A spray tank's lid twists on and is held down by three ramped lugs, each hooking under a fixed stud on the filler neck. Design that stud; 120 are needed a year. The neck is a stainless tube of 250 mm outside diameter with a 1.5 mm wall, and the lid's skirt turns round it with an inside diameter of 266 mm. Each lug is 5 mm thick and starts 2 mm from the neck. A squeezed foam seal pulls on each stud with up to 100 N along the neck's axis. The lugs rub on it at every filling, and spray liquid runs over it.

A plain round pin welded to the neck is enough, since the lugs have the ramps. It is sawn from 304 rod, tumbled to take off the burrs, and needs no machining.

Between neck and skirt there are 8 mm. At 7 mm long, the pin reaches across the whole lug, which ends about 7 mm out, and stays 1 mm off the skirt.

The pull acts at the lug's middle, 4.5 mm from the neck: 100 N × 4.5 mm = 450 N·mm. A diameter of 6 mm has a section modulus of 21 mm³, so the stress is only 21 MPa. The size gives the lug a broad, round surface to slide on, and enough edge for a weld all round.

The model, in CadQuery:

```python
"""Neck pin."""

import cadquery as cq

BAYONET_PIN = (6, 7)

result = cq.Workplane("XY").circle(BAYONET_PIN[0] / 2).extrude(BAYONET_PIN[1])
```
